Inside a ball nut, this piece lifts unloaded 6 mm balls out of the screw's groove, over its 38 mm ridge and back into the groove one 10 mm lead behind. Measured from the screw's axis, the balls run at 20 mm radius and leave and rejoin the right-hand track 38° either side of the piece's middle; the seat is a blind pocket in the nut's 42 mm bore, 17 mm wide along the axis, its back at 26.8 mm radius over 20° and its ends curving in at 12.5 mm radius, and it can be reached only from the bore. Balls of 0.9 g arrive at up to 1.4 m/s in grease, in either direction, and 8,000 pieces are needed a year.

The balls carry no thrust here, so the piece needs a smooth, exact channel more than strength. Acetal slides well, and at 8,000 a year a mould pays.

- **Channel:** S-shaped and 6.4 mm wide, opening 3° a side towards the screw so that the core draws. It lifts the ball's centre 2.25 mm, which clears the ridge by 0.25 mm and leaves a roof about 1.4 mm thick at its middle.
- **Inner face:** 38.5 mm in diameter, 0.25 mm off the ridge. If the piece works loose, the screw stops it before the roof can pinch a ball, which has 0.45 mm of play.
- **Hold:** two crush ribs on each side stand 0.15 mm proud of the pocket's walls. Tapered noses and a 0.5 mm chamfer lead it in.
- **Moulding:** the sides have 0.5° of draft. Two thick corners are cored out to even the walls, and the ends are cut flat at 27.8 mm so that the roof has no feather edge.

The part in CadQuery (millimetres):

```python
"""Deflector."""

from math import cos, pi, radians, sin
import cadquery as cq

LEAD, PITCH_R = 10, 20
BALL_D = 6
RETURN_ANGLE, RETURN_LIFT = 38, 2.25  # half a return's span, and its rise over the ridge
CHANNEL_D, CHANNEL_FLARE, CHANNEL_ANGLE = 6.4, 3, 56
POCKET_R, POCKET_W, POCKET_END_D, POCKET_ANGLE = 26.8, 17, 25, 10  # with the sharp corners that a disc cutter leaves
DEFLECTOR_BORE = 38.5  # the screw's ridge would stop a loose deflector before it pinched a ball
DEFLECTOR_FOOT, DEFLECTOR_GRIP, DRAFT = 15.5, 0.08, 1
DEFLECTOR_L, SIDE_DRAFT, LEAD_IN = 27.8, 0.5, 0.5  # blunt ends to the channel's roof, and a chamfer that enters the pocket
RIB_D, RIB_PITCH, RIB_GRIP = 1.2, 14, 0.3  # crush ribs that hold and centre it between the pocket's walls
RIB_L, RIB_NOSE, RIB_TAPER = 7, 2, 8  # their noses run out into its sides
WELL, WELL_FLOOR, WELL_FILLET = [(-5.5, 7.2), (12, 0.2), (12, 7.2)], 1.6, 0.6  # cored corners that hold grease


def polar(radius, angle, z=0):
    return cq.Vector(radius * cos(radians(angle)), radius * sin(radians(angle)), z)


def pocket_outline(grow=0):
    """A deflector's seat across the axis, with ends as round as a disc cutter that passes the bore."""
    back_r, end_r = POCKET_R + grow, POCKET_END_D / 2 + grow
    centre = polar(POCKET_R - POCKET_END_D / 2, POCKET_ANGLE)
    corner = polar(back_r, POCKET_ANGLE)
    middle = centre + polar(end_r, POCKET_ANGLE + 45)
    end = centre + polar(end_r, POCKET_ANGLE + 90)
    return (
        cq.Workplane("XY")
        .moveTo(corner.x, -corner.y)
        .threePointArc((back_r, 0), (corner.x, corner.y))
        .threePointArc((middle.x, middle.y), (end.x, end.y))
        .lineTo(end.x, -end.y)
        .threePointArc((middle.x, -middle.y), (corner.x, -corner.y))
        .close()
    )


def ball_centre(angle):
    """The balls' way through a deflector: from the upper groove over the ridge into the lower one."""
    across = sin(pi / 2 * max(-1, min(1, angle / RETURN_ANGLE)))
    return polar(PITCH_R + RETURN_LIFT * (1 - across**4), angle, LEAD * (angle / 360 - across / 2))


def deflector_blank():
    """The pocket's shape, drafted from its flat feet, with a chamfered back and tapered ribs on its sides."""
    sides = (
        cq.Workplane("YZ", origin=(DEFLECTOR_FOOT, 0, 0))
        .rect(DEFLECTOR_L, POCKET_W + DEFLECTOR_GRIP)
        .extrude(POCKET_R - DEFLECTOR_FOOT + 1, taper=SIDE_DRAFT)
    )
    blank = (
        pocket_outline(DEFLECTOR_GRIP / 2)
        .extrude((POCKET_W + DEFLECTOR_GRIP) / 2, both=True)
        .faces("|Z")
        .edges()
        .chamfer(LEAD_IN)
        .intersect(sides)
    )
    hexagon = [polar(RIB_D / 2 / cos(pi / 6), 60 * i) for i in range(6)]
    rib_y, rib_z = RIB_PITCH / 2, (POCKET_W + RIB_GRIP - RIB_D) / 2
    for start, length, taper in ((0, RIB_L, 0), (RIB_L, RIB_NOSE, RIB_TAPER)):
        for y, z in ((-rib_y, -rib_z), (-rib_y, rib_z), (rib_y, -rib_z), (rib_y, rib_z)):
            rib = (
                cq.Workplane("YZ", origin=(DEFLECTOR_FOOT + start, y, z))
                .polyline(hexagon)
                .close()
                .extrude(length, taper=taper)
            )
            blank = blank.union(rib)
    return blank


rim = polar(CHANNEL_D / 2, 90 - CHANNEL_FLARE)
skirt = rim + polar(BALL_D, 180 - CHANNEL_FLARE)
channel = (
    cq.Workplane("XY")
    .moveTo(rim.x, -rim.y)
    .threePointArc((CHANNEL_D / 2, 0), (rim.x, rim.y))
    .lineTo(skirt.x, skirt.y)
    .lineTo(skirt.x, -skirt.y)
    .close()
    .val()
)
sections = []
for angle in range(-CHANNEL_ANGLE, CHANNEL_ANGLE + 1, 4):
    way = (ball_centre(angle + 0.1) - ball_centre(angle - 0.1)).normalized()
    plane = cq.Plane(ball_centre(angle), xDir=cq.Vector(1, 0, 0) - way * way.x, normal=way)
    sections.append(channel.moved(plane.location))

corner = cq.Sketch().polygon([*WELL, WELL[0]]).vertices().fillet(WELL_FILLET)
well = (
    cq.Workplane("YZ", origin=(DEFLECTOR_FOOT - 1, 0, 0))
    .placeSketch(corner)
    .extrude(POCKET_R - DEFLECTOR_FOOT, taper=DRAFT)
    .intersect(pocket_outline(-WELL_FLOOR).extrude(POCKET_W, both=True))
    .edges()
    .filter(lambda e: e.BoundingBox().xmin > DEFLECTOR_FOOT)
    .fillet(WELL_FILLET * 2 / 3)
)

deflector = (
    deflector_blank()
    .cut(cq.Workplane("XY").circle(DEFLECTOR_BORE / 2).extrude(POCKET_W, both=True))
    .cut(cq.Workplane(obj=cq.Solid.makeLoft(sections)))
    .cut(well)
    .cut(well.rotate((0, 0, 0), (1, 0, 0), 180))
)

result = deflector
```
